- Job: hold two studs on a 19-inch rack rail, by itself, until a device is clamped on. Fitted from behind and removed by hand.
- Datum: centre of the rail's middle hole, 9.5 mm square. The studs sit 15.875 mm above and below it.
- Each stud has a round 4.9 mm tail of soft steel, set from behind with a flat 7.4 mm punch, and must not turn at 2 N m.
- Stud shoulders, 11.8 mm across, hold this part 1.4 mm behind the rail. Stud collars, 8 mm across, must carry the weight.
- Rail: 1.5 to 2 mm thick, plus paint; inner edge 7.1 to 7.55 mm from the datum.
- Room: 44.45 mm high, 30 mm behind the rail; when fitted, 12 mm from the datum toward the device.
- Thumb push: 20 N at most.
- Indoors; helps earth the device.
- 500,000 a year; bending tools fold the full width.

The part must grip the rail and still open by thumb, so it is one folded spring: 0.35 mm stainless 420, stamped and bent soft, then hardened, tumbled and passivated. It stays bare for earthing.

A fixed hook takes one side of the middle hole. A tongue snaps round the narrow bar between the other side and the rail's edge. The tongue travels about 8 mm, which would need 32 mm of straight strip at 810 MPa. A 22.2 mm leg, a loop and a 26.3 mm arm fit that bending into about 25 mm of depth.

The hook is 7.6 mm wide, so the collars bear before it. Its throat of 2.5 to 2.6 mm clears a painted 2 mm rail. The leg's bend crosses the hook, so the hook is afterwards folded the other way at its root.

The plate is 43.2 mm long, with a turned-back flange toward the device. Two holes with twelve serrations each let the soft tails swell in and lock.

CAD program (FreeCAD, mm):

```python
"""Clip. Origin: the middle of the plate's front face, 1.4 mm behind the rail and in line with the datum.
The spring stands out toward +x, away from the rail. In the rack, Y is upright and +z points toward the device."""

import FreeCAD as App
import Part
from FreeCAD import Vector
from math import cos, dist, pi, radians, sin

STUD_PITCH = 31.75
STUD_Y = (-STUD_PITCH / 2, STUD_PITCH / 2)
COLLAR_D = 8
TEETH, STAR_DS, STAR_R = 12, (7.5, 4.6), 0.3  # riveting swells the round tail into a serrated hole, which keeps the stud from turning
STAR = [
    (STAR_DS[n % 2] / 2 * cos(n * pi / TEETH), STAR_DS[n % 2] / 2 * sin(n * pi / TEETH))
    for n in range(2 * TEETH)
]
T, BEND_R, LOOP_R, CORNER_R = 0.35, 0.55, 1.8, 0.6
PLATE_L, PLATE_W, RIM_L = 43.2, 11.8, 1.5
LOOP_W, ARM_W, PAD_W, TONGUE_W = 10, 17.4, 16.4, 8
HOOK_W = COLLAR_D - 0.4  # so that the collars meet their holes first, and carry the device
OPENING_W, OPENING_TOP = 14.4, 2
OPENING_DEPTH = 4.6  # into the leg, from which the hook is cut
BARB_W, BARB_TIP_W, BARB_FOOT, SLIT = 2.2, 0.6, 1.3, 0.5
BARB_SHOULDER, BARB_TIP = 0.6, 0.1  # the barb lies in the lip's plane, and ends short of the bend that would take it along
WINDOW_W = BARB_W + 2 * SLIT
BARB = [(BARB_FOOT, BARB_W / 2), (BARB_SHOULDER, BARB_W / 2), (BARB_TIP, BARB_TIP_W / 2)]
BEND = BEND_R + T
PLATE_FLAT = PLATE_W / 2 - BEND


def straight(length, width, corner=0):
    return [(0, width, 0), (length, width, corner)]


def k_factor(radius):
    return 0.43 if radius <= 3 * T else 0.5


def allowance(angle, radius):
    """The length of strip that a bend takes."""
    return radians(abs(angle)) * (radius + k_factor(radius) * T)


# each flange: angle, radius, edge
LEG_ANGLE = 99
LEG = (LEG_ANGLE, BEND_R, [(0, PLATE_L, 0), (3.4, PLATE_L, 2.5), (21.4, LOOP_W, 1), (22.2, LOOP_W, 0)])
ARM = (136, LOOP_R, [(0, LOOP_W, 0), (0.8, LOOP_W, 1), (5.3, ARM_W, 1), (26.3, PAD_W, 0)])
PAD = (85, BEND_R, [(0, PAD_W, 0), (1.5, PAD_W, 1), (2.3, TONGUE_W, 0.4), (2.7, TONGUE_W, 0)])
STEP = (90, BEND_R, straight(0.6, TONGUE_W))
LIP = (-94, BEND_R, straight(6.5, TONGUE_W, 1))
SPRING = [LEG, ARM, PAD, STEP, LIP]
RIM = (90, BEND_R, straight(RIM_L, PLATE_L, 1))
FOLD_L, FOLD_ANGLE = 0.55, -150
FOLD = (FOLD_ANGLE, BEND_R, straight(FOLD_L, HOOK_W))
SHELF = (LEG_ANGLE, BEND_R, straight(1.6, HOOK_W))
TOE = (45, BEND_R, straight(1.5, HOOK_W, CORNER_R))
HOOK = [FOLD, SHELF, TOE]
HOOK_ROOT = PLATE_FLAT - FOLD_L - allowance(FOLD_ANGLE, BEND_R)
SKEW = 7  # degrees that the plate leans from the Z axis, its +z edge toward -x
PLATE_FACE = App.Placement(Vector(0, 0, 0), App.Rotation(Vector(0, 1, 0), 90 - SKEW))

# the clip is built with its plate on XY, and set on PLATE_FACE at the end
PLATE = App.Placement()
PLATE_REVERSED = App.Placement(Vector(0, 0, 0), App.Rotation(Vector(0, 0, 1), 180))


def bend_height(angle, radius):
    """The height of a bend's axis over the face of the strip."""
    return T + radius if angle > 0 else -radius


def folds(place, start, flanges):
    """For each flange of a row: the place where its bend begins, and the place of its flat."""
    for angle, radius, edge in flanges:
        axis = Vector(0, 0, bend_height(angle, radius))
        root = place * App.Placement(Vector(start, 0, 0), App.Rotation())
        place = root * App.Placement(Vector(0, 0, 0), App.Rotation(Vector(0, 1, 0), -angle), axis)
        start = edge[-1][0]
        yield root, place


def make_sheet(outline):
    points = [Vector(x, y, 0) for x, y in outline]
    return Part.Face(Part.makePolygon(points + points[:1])).extrude(Vector(0, 0, T))


def round_corners(shape, corners, radius):
    """Fillet the upright edges that stand at the given corners."""
    edges = []
    for edge in shape.Edges:
        middle = edge.CenterOfMass
        if any(dist((middle.x, middle.y), corner) < 1e-5 for corner in corners):
            edges.append(edge)
    return shape.makeFillet(radius, edges)


def add_flanges(body, place, start, flanges):
    for (angle, radius, edge), (root, flat) in zip(flanges, folds(place, start, flanges)):
        height = bend_height(angle, radius)
        w = edge[0][1]
        section = Part.Face(Part.makePolygon([
            Vector(0, -w / 2, 0),
            Vector(0, w / 2, 0),
            Vector(0, w / 2, T),
            Vector(0, -w / 2, T),
            Vector(0, -w / 2, 0),
        ]))
        bend = section.revolve(Vector(0, 0, height), Vector(0, -1 if angle > 0 else 1, 0), abs(angle))
        sheet = make_sheet([(x, -w / 2) for x, w, _ in edge] + [(x, w / 2) for x, w, _ in reversed(edge)])
        for x, w, r in edge:
            if r:
                sheet = round_corners(sheet, [(x, -w / 2), (x, w / 2)], r)
        bend.Placement = root
        sheet.Placement = flat
        body = body.fuse(bend).fuse(sheet)
    return body


leg, _, _, step, lip = [flat for _, flat in folds(PLATE, PLATE_FLAT, SPRING)]

clip = Part.makeBox(2 * PLATE_FLAT, PLATE_L, T, Vector(-PLATE_FLAT, -PLATE_L / 2, 0))
serration = round_corners(make_sheet(STAR), STAR, STAR_R)
for stud_y in STUD_Y:
    clip = clip.cut(serration.translated(Vector(0, stud_y, 0)))
clip = add_flanges(clip, PLATE_REVERSED, PLATE_FLAT, [RIM])
clip = add_flanges(clip, PLATE, PLATE_FLAT, SPRING)

# opening through the leg's bend, with a relief on each side of the hook
opening = Part.makeBox(PLATE_W, OPENING_W, 2 * BEND, Vector(OPENING_TOP, -OPENING_W / 2, 0))
opening = opening.cut(Part.makeBox(HOOK_ROOT, HOOK_W, 2 * BEND, Vector(0, -HOOK_W / 2, 0)))
opening = round_corners(
    opening,
    [(OPENING_TOP, y) for y in (-OPENING_W / 2, -HOOK_W / 2, HOOK_W / 2, OPENING_W / 2)],
    CORNER_R,
)
clip = clip.cut(opening)
leg_opening = round_corners(
    Part.makeBox(OPENING_DEPTH, OPENING_W, T, Vector(0, -OPENING_W / 2, 0)),
    [(OPENING_DEPTH, -OPENING_W / 2), (OPENING_DEPTH, OPENING_W / 2)],
    CORNER_R,
)
leg_opening.Placement = leg
clip = clip.cut(leg_opening)
clip = add_flanges(clip, PLATE, HOOK_ROOT, HOOK)

step_window = Part.makeBox(2 * BEND, WINDOW_W, 2 * BEND, Vector(0, -WINDOW_W / 2, -BEND))
step_window.Placement = step
lip_window = Part.makeBox(2 * BARB_FOOT, WINDOW_W, T, Vector(-BARB_FOOT, -WINDOW_W / 2, 0))
lip_window.Placement = lip
barb = make_sheet(BARB + [(x, -y) for x, y in reversed(BARB)])
barb.Placement = lip
clip = clip.cut(step_window).cut(lip_window).fuse(barb)

result = clip.removeSplitter()
result.Placement = PLATE_FACE
Part.show(result)
```
